A camera beside a robot's gripper sits in a milled box, and this part seals the joint between the box and its flat front plate against rain and hosing. The box's rim is 58 × 120 mm outside with 5 mm corners, its walls are 8 mm thick, and the corners of its opening have a 10.5 mm radius; four M4 screws stand 6 mm in from both edges at each corner and are tightened until 1.3 mm is left between rim and plate. The joint is opened now and then for service. Thirty a year.

Light pressure from only four screws calls for something soft, and closed-cell EPDM foam seals without soaking up water. An O-ring would need a groove, and the 8 mm wall has little room for one beside the screws.

I use 2 mm sheet. Squeezed to 1.3 mm it gives up 35% of its thickness, enough to follow a milled rim and a sheet-metal plate. It is cut flat from sheet, so 30 a year need no mould.

The outline follows the rim at 58 × 120 mm. The opening is 42 × 104 mm, with corners of 12 mm radius, a little more than the box's own. That leaves about 5.5 mm of foam between each 4.5 mm screw hole and the inside, where a leak past a screw would otherwise start. The gasket is loose, so it can be changed whenever the box is opened.

The model, in CadQuery:

```python
"""Wrist gasket."""

import cadquery as cq

CLEARANCE = {3: 3.4, 4: 4.5, 5: 5.5, 6: 6.6, 8: 9, 10: 11, 12: 13, 16: 16.5}  # ISO 273 medium up to M10; M12 and M16 are closer
GASKET_T = 2
WRIST_CAMERA = (58, 120, 92)
CAMERA_WALL = 8


def gasket(size, r, room, room_r, screws):
    """It lies between a box and its lid, which M4 screws hold."""
    opening = (
        cq.Workplane("XY")
        .rect(*room)
        .extrude(GASKET_T)
        .edges("|Z")
        .fillet(room_r)
    )
    return (
        cq.Workplane("XY")
        .rect(*size)
        .extrude(GASKET_T)
        .edges("|Z")
        .fillet(r)
        .cut(opening)
        .faces(">Z")
        .workplane(origin=(0, 0, GASKET_T))
        .pushPoints(screws)
        .hole(CLEARANCE[4])
    )


def bezel_screws(size):
    return [(u * (size[0] / 2 - 6), v * (size[1] / 2 - 6)) for u in (-1, 1) for v in (-1, 1)]


size = WRIST_CAMERA

result = gasket(size[:2], 5, [across - 2 * CAMERA_WALL for across in size[:2]], 12, bezel_screws(size))
```
